Behind the metal front of a pocket knife, the palm rests on a separate cover on each side. This is the lower one. The datum is the handle's front corner on the blade's side, with x to the butt, y to the back and height from the brass side plate.

- Warm to the touch; can be refinished by hand.
- Covers the plate from x = 31.5 mm to the butt. Blade's side through (20, 1.2), (45, 2.1), (63, 1.4), (81, 0.4); back through (30, 16.9), (60, 20.5), (81, 21.4); butt radius 10.5 about (81, 10.9).
- Meets the metal cover flush: 4.2 mm high in the middle, 1.7 mm at the sides.
- Passed by wires of 2.4 mm at (60, 17.4) and (86, 16.4) and 1.6 mm at (40.5, 10.6), each peened and dressed flush outside. The plate takes their side loads.
- Height at most 5 mm.
- Sweat, damp, hand pressure; 300 a year.

Rosewood is dense, feels warm and can be refinished by hand. The cover is routed from a slab with the grain along the handle. Its underside is flat, for glue over its whole area, and its front face is square, to butt against the metal.

From the 4.2 mm joint the dome rises gently to 4.5 mm at the butt, where the side walls reach 2.5 mm. Bevels soften the long edges, and the same section is turned round the butt, so the palm meets no step.

The wires swell when peened, and wood can split, so the holes are 0.1 mm over the wire: 2.5 and 1.7 mm. Countersinks of 60° take heads of 3.2 and 2.2 mm. On a sloping dome an upright countersink would be shallow on the low side, so each one is shifted slightly downhill to hold its head evenly all round.

CAD program (FreeCAD, mm):

```python
"""Lower scale, as it lies in the knife: flat side up on z = 0, heights from the plate running toward -z."""

from math import radians, tan
import FreeCAD as App
import Part
from FreeCAD import Vector

BUTT_X, BUTT_Y, BUTT_R = 81, 10.9, 10.5
FRONT_W = 14.3
EDGE_SIDE = [(0, 0), (20, 1.2), (45, 2.1), (63, 1.4), (BUTT_X, BUTT_Y - BUTT_R)]
BACK = [(0, FRONT_W), (30, 16.9), (60, 20.5), (BUTT_X, BUTT_Y + BUTT_R)]
BOLSTER_T = 4.2
SCALE_T = 4.5
BOLSTER_L = 31.5
SHOULDER = (11, 1.4, BOLSTER_T, 0.2)
GRIP = [SHOULDER, (BOLSTER_L, 1.4, BOLSTER_T, 0.2), (47, 1.6, 4.3, 0.4), (63, 1.9, 4.4, 0.6), (BUTT_X, 2.3, SCALE_T, 0.6)]
EDGE_BEVEL, OVERHANG = 1.6, 0.2
# Pins: position, hole diameter, head diameter
CENTRE = ((60, 17.4), 2.5, 3.2)
REAR = ((86, 16.4), 2.5, 3.2)
SCALE_PIN = ((40.5, 10.6), 1.7, 2.2)
HEAD_ANGLE = 60
FLARE = tan(radians(HEAD_ANGLE / 2))


def long_edge(points):
    """A long edge of the handle, tangent to the butt."""
    points = [Vector(*p) for p in points]
    count = len(points)
    steps = [a.distanceToPoint(b) for a, b in zip(points, points[1:])]
    chords = [(b - a).normalize() for a, b in zip(points, points[1:])]

    # Unit tangents at the ends, continuous curvature at the points between
    tangents = chords + [Vector(1, 0, 0)]
    for _ in range(60):
        for i in range(1, count - 1):
            before, after = steps[i - 1], steps[i]
            pull = (chords[i - 1] * 3 - tangents[i - 1]) * after + (chords[i] * 3 - tangents[i + 1]) * before
            tangents[i] = pull * (0.5 / (before + after))

    poles = [points[0]]
    for i, step in enumerate(steps):
        poles += [points[i] + tangents[i] * (step / 3), points[i + 1] - tangents[i + 1] * (step / 3)]
    poles.append(points[-1])
    knots = [sum(steps[:i]) for i in range(count)]
    curve = Part.BSplineCurve()
    curve.buildFromPolesMultsKnots(poles, [4] + [2] * (count - 2) + [4], knots, False, 3)
    for i in range(2, count):
        curve.removeKnot(i, 1, 1e-6)
    return curve.toShape()


def y_at(points, x):
    front = Part.makeBox(x + 1, 100, 2, Vector(-1, -50, -1))
    return max(long_edge(points).common(front).Vertexes, key=lambda v: v.X).Y


def outline():
    return Part.Wire([
        long_edge(EDGE_SIDE),
        Part.Arc(Vector(*EDGE_SIDE[-1]), Vector(BUTT_X + BUTT_R, BUTT_Y), Vector(*BACK[-1])).toShape(),
        long_edge(BACK),
        Part.makeLine(Vector(*BACK[0]), Vector(*EDGE_SIDE[0])),
    ])


def bezier(poles):
    curve = Part.BezierCurve()
    curve.setPoles(poles)
    return curve.toShape()


def section(x, wall, crown, roundness, half=False):
    """Across a scale: upright walls, softened bevels and a crown."""
    y0, y1 = y_at(EDGE_SIDE, x) - OVERHANG, y_at(BACK, x) + OVERHANG
    mid = (y0 + y1) / 2

    def bevel(y, way):
        return [
            Vector(x, y, wall),
            Vector(x, y + way * EDGE_BEVEL, crown - roundness),
            Vector(x, y + way * (EDGE_BEVEL + 3 * roundness), crown),
            Vector(x, mid, crown),
        ]

    start = Vector(x, y0, -1)
    edges = [Part.makeLine(start, Vector(x, y0, wall)), bezier(bevel(y0, 1))]
    if half:
        edges += Part.makePolygon([Vector(x, mid, crown), Vector(x, mid, -1), start]).Edges
    else:
        edges.append(bezier(bevel(y1, -1)[::-1]))
        edges += Part.makePolygon([Vector(x, y1, wall), Vector(x, y1, -1), start]).Edges
    return Part.Wire(edges)


# The scale before drilling, flat side on z = 0
grip = Part.makeLoft([section(*row) for row in GRIP], True, False, False, 8)
butt = Part.Face(section(*GRIP[-1], half=True)).revolve(Vector(BUTT_X, BUTT_Y, 0), Vector(0, 0, 1), 180)
cover = (
    grip.fuse(butt)
    .common(Part.Face(outline()).extrude(Vector(0, 0, SCALE_T + 1)))
    .cut(Part.makeBox(BOLSTER_L, 60, 20, Vector(0, -30, -10)))
    .removeSplitter()
)


def sink_tip(at, head):
    """The tip of a pin's countersink, set a little downhill so that it is evenly deep all round on the dome."""
    axis = Part.makeLine(Vector(*at, 0), Vector(*at, SCALE_T + 1))
    hit = max(axis.common(cover).Vertexes, key=lambda v: v.Z)
    top = hit.Point
    face = min(cover.Faces, key=lambda face: face.distToShape(hit)[0])
    normal = face.normalAt(*face.Surface.parameter(top))
    return top + Vector(normal.x, normal.y, 0) * (FLARE * head / 2 / normal.z) - Vector(0, 0, head / 2 / FLARE)


def rivet(at, hole, head):
    """A pin's hole and countersink, from the cover's flat side to above its face."""
    sink = Part.makeCone(0, SCALE_T * FLARE, SCALE_T, sink_tip(at, head))
    return Part.makeCylinder(hole / 2, SCALE_T + 1, Vector(*at, 0)).fuse(sink)


wood = cover
for pin in (CENTRE, REAR, SCALE_PIN):
    wood = wood.cut(rivet(*pin))

result = wood.mirror(Vector(0, 0, 0), Vector(0, 0, 1))
Part.show(result)
```
